A metal bellows keeps air from the gas in a scroll vacuum pump and stops the moving scroll from turning. This ring joins the bellows to that scroll.

Datum: the scroll's flat rear land, 142 mm across, and the scroll's axis. Angles run anticlockwise, seen from the front.
- The land holds a 100 x 2.5 mm O-ring in a groove, six M4 threads on a 129 mm circle from 30°, and two 4 mm pins on the same circle at 0° and 170°, standing 5 mm proud.
- The bellows, of thin 316L plies, is 116 mm outside and 96 inside. It is welded on at its outer edge, 6.5 mm behind the land.
- At assembly a balance weight of 45 mm radius passes through the ring.
- The ring orbits on a 2 mm radius in a 157 mm chamber, at 3,000 rpm.
- Air at 1 bar inside, vacuum and water vapour outside; up to 1 N m of twist.
- 3,000 a year.

The ring must weld to very thin plies, seal against the scroll and fix its angle. It is turned from 304 tube, which welds to the 316L bellows and stands water vapour.

The weld is made on a raised lip, 2 mm wide and 1.5 mm high. A laser can melt that edge without the 5 mm ring behind it drawing the heat away.

The front face is left plain from the 95 mm bore out to the screw holes, so the O-ring lies on an unbroken surface. The bore lets the balance weight, 90 mm across, pass through.

The screws sit outside the bellows, where they can be reached after welding; a 7 mm head clears the folds by 3 mm. An outside diameter of 140 mm supports the whole of an 8 mm lock washer and leaves about 6.5 mm to the chamber while the ring orbits.

Two reamed holes of 4.02 mm take the pins. As these are not opposite each other, the ring fits one way only.

CAD program (FreeCAD, mm):

```python
"""Bellows front flange."""

from math import cos, radians, sin

import FreeCAD as App
import Part
from FreeCAD import Vector

DOWEL_FIT = 0.02
WELD_LIP = (117, 113, 1.5)
FRONT_RING = (140, 95, 5, 64.5)
TIMING_D = 4


def polar(r, angle):
    return r * cos(radians(angle)), r * sin(radians(angle))


def ring_of(r, count, start=0):
    return [polar(r, start + 360 * i / count) for i in range(count)]


def holes(shape, places, d, depth):
    return shape.cut([Part.makeCylinder(d / 2, depth, Vector(x, y, 0)) for x, y in places])


FRONT_BOLTS = ring_of(FRONT_RING[3], 6, 30)
FRONT_PINS = [polar(FRONT_RING[3], a) for a in (0, 170)]


def tube(outside, bore, length, places=(), d=0):
    shape = Part.makeCylinder(outside / 2, length).cut(Part.makeCylinder(bore / 2, length))
    if places:
        shape = holes(shape, places, d, length)
    return shape


def mirrored(places):
    """Turns places seen from the front into the ring's own axes: z runs to the rear from the land, y points down."""
    return [(x, -z) for x, z in places]


ring = tube(*FRONT_RING[:3], FRONT_BOLTS, 4.5)
lip = tube(*WELD_LIP).translated(Vector(0, 0, FRONT_RING[2]))
part = ring.fuse(lip).removeSplitter()
part = holes(part, mirrored(FRONT_PINS), TIMING_D + DOWEL_FIT, FRONT_RING[2])

result = part
Part.show(result)
```
